A robot's hollow arm has an opening, 304 × 140 mm, through which fitters reach the cable harness and the elbow's bolts, and this part closes it against chips and knocks, including a hand leaning on it with 300 N. From the middle of the opening's shoulder end, the flat milled seat runs from −28 to 333 mm along the arm and 86 mm to each side, its corners rounded 10 mm at the shoulder end and 80 mm at the elbow end; M5 threads, 10 mm deep, lie at −14, 100, 230 and 316 mm, and 60, 78, 78 and 34 mm to either side. 600 a year.

The seat is flat and the load small, so a flat plate is enough and needs no tooling: laser-cut aluminium 5052-H32, deburred and painted.

At 5 mm thick, 300 N in the middle of the 140 mm span bends it about 0.18 × 300 × 140²/(70,000 × 5³) = 0.1 mm. It therefore needs no ribs or folded edge that would get in the way of the seat.

The outline follows the seat, 361 × 172 mm, with the same 10 and 80 mm corners, so no edge stands out to catch on a machine. Eight 5.5 mm holes take the M5 screws. The outermost centres are 8 mm from the long edges, which leaves 5 mm of metal beside those holes.

The model, in CadQuery:

```python
"""Head cover. x runs along the arm from the shoulder's axis: the opening's shoulder end, from which the brief measures, is at x = 580. z = 0 is the face that lies on the seat."""

import cadquery as cq


def both_sides(half):
    """An outline that is symmetric about its first axis."""
    return [*half, *[(p[0], -p[1], *p[2:]) for p in reversed(half) if p[1]]]


CLEAR = {3: 3.4, 4: 4.5, 5: 5.5, 6: 6.6, 8: 9, 10: 11, 12: 13.5, 16: 17.5}
HEAD_END = 918
LID_START = 552
LID_HALF = 86
LID = 5
LID_TAPS = both_sides([(566, -60), (680, -78), (810, -78), (896, -34)])

cover = (
    cq.Workplane("XY", origin=(LID_START, 0, 0))
    .box(HEAD_END - 5 - LID_START, 2 * LID_HALF, LID, centered=(False, True, False))
    .edges("|Z and <X").fillet(10)
    .edges("|Z and >X").fillet(80)
    .faces(">Z").workplane(origin=(0, 0, 0))
    .pushPoints(LID_TAPS)
    .hole(CLEAR[5])
)

result = cover
```
